A 40 by 40 by 10 mm fan must stand upright behind a drone's nose vent and blow on a computer's heat sink. Taking the fan's rear face and the frame plate's top as datums, the fan's centre is 26.5 mm up, its four holes lie on a 32 mm square for 3.9 mm tapping screws, and two M3 screws come up through the plate 10 mm behind that face, 24 mm apart. A second plate lies 49 mm above the first, a circuit board starts 6.5 mm behind the fan's face at 6.5 mm height, and 200 are needed a year.

Two faces at right angles are all that this needs, so it is one laser-cut piece of 1.5 mm 5052 aluminium with a single bend. This alloy takes the inside radius of 1.5 mm, one thickness.

The upright is 44 by 47 mm. That backs the whole fan and leaves 2 mm under the upper plate. A 36 mm opening passes the air, and the four 4.3 mm holes let the tapping screws draw the fan against the sheet.

The foot runs back 16 mm, under the circuit board. There is no room there for a loose nut or a key, so the foot has two 4.2 mm holes for self-clinching M3 nuts. Sheet and nut together are 3 mm high, under a board at 6.5. The lower fan holes start more than 5 mm above the bend, so bending doesn't pull them oval.

The part in build123d (millimetres):

```python
"""Fan bracket. The origin is the foot of the face that the fan lies on"""

from build123d import *

CLEAR = {2: 2.4, 2.5: 2.9, 3: 3.4, 3.9: 4.3, 4: 4.5}    # clearance holes
PRESS_HOLE = 4.2                                # for self-clinching M3 nuts and standoffs
FAN = 40
FAN_HOLES = 32
FAN_Z = 26.5
FAN_SHEET = 1.5
FAN_FOOT = (12, 10)
FAN_BRACKET = (44, 16, 47)                      # width, foot and height
CENTRE = [(0, 0)]


def quad(x, y, about=(0, 0)):
    return [(about[0] + i * x, about[1] + j * y) for i, j in ((1, -1), (1, 1), (-1, 1), (-1, -1))]


def pair(x, y=0, about=(0, 0)):
    return [(about[0] + i * x, about[1] + i * y) for i in (-1, 1)]


def station(axis, a0, a1):
    """The sketch plane of a feature that runs from a0 to a1 along x (drawn in y, z), y (x, z), z (x, y) or a plane's normal."""
    if isinstance(axis, Plane):
        return axis.offset(a0)
    return {"x": Plane.YZ.offset(a0), "y": Plane.XZ.offset(-a1), "z": Plane.XY.offset(a0)}[axis]


def rounds(d, a0, a1, at=CENTRE, axis="z", mode=Mode.ADD):
    with BuildSketch(station(axis, a0, a1)) as outline:
        with Locations(*at):
            Circle(d / 2)
    extrude(outline.sketch, a1 - a0, mode=mode)


def holes(d, a0, a1, at=CENTRE, axis="z"):
    rounds(d, a0, a1, at, axis, Mode.SUBTRACT)


def anticlockwise(points):
    area = sum(a[0] * b[1] - b[0] * a[1] for a, b in zip(points, [*points[1:], points[0]]))
    return points if area > 0 else points[::-1]


def figure(points, plane=Plane.XY):
    """A closed outline through points; a third number rounds that corner."""
    with BuildSketch(plane) as outline:
        Polygon(*[p[:2] for p in anticlockwise(points)], align=None)
        for x, y, r in (p for p in points if len(p) == 3):
            fillet(outline.vertices().sort_by_distance((x, y, 0))[0], r)
    return outline.sketch


def prism(points, a0, a1, axis="z", mode=Mode.ADD):
    plane = station(axis, a0, a1)
    extrude(figure(points, plane), a1 - a0, dir=plane.z_dir, mode=mode)


t, (wide, foot, high) = FAN_SHEET, FAN_BRACKET
with BuildPart() as bracket:
    prism([(0, 0, 2 * t), (foot, 0), (foot, t), (t, t, t), (t, high), (0, high)], -wide / 2, wide / 2, "x")
    holes(FAN - 4, 0, t, [(0, FAN_Z)], "y")
    holes(CLEAR[3.9], 0, t, quad(FAN_HOLES / 2, FAN_HOLES / 2, (0, FAN_Z)), "y")
    holes(PRESS_HOLE, 0, t, pair(FAN_FOOT[0], 0, (0, FAN_FOOT[1])))

result = bracket.part
```
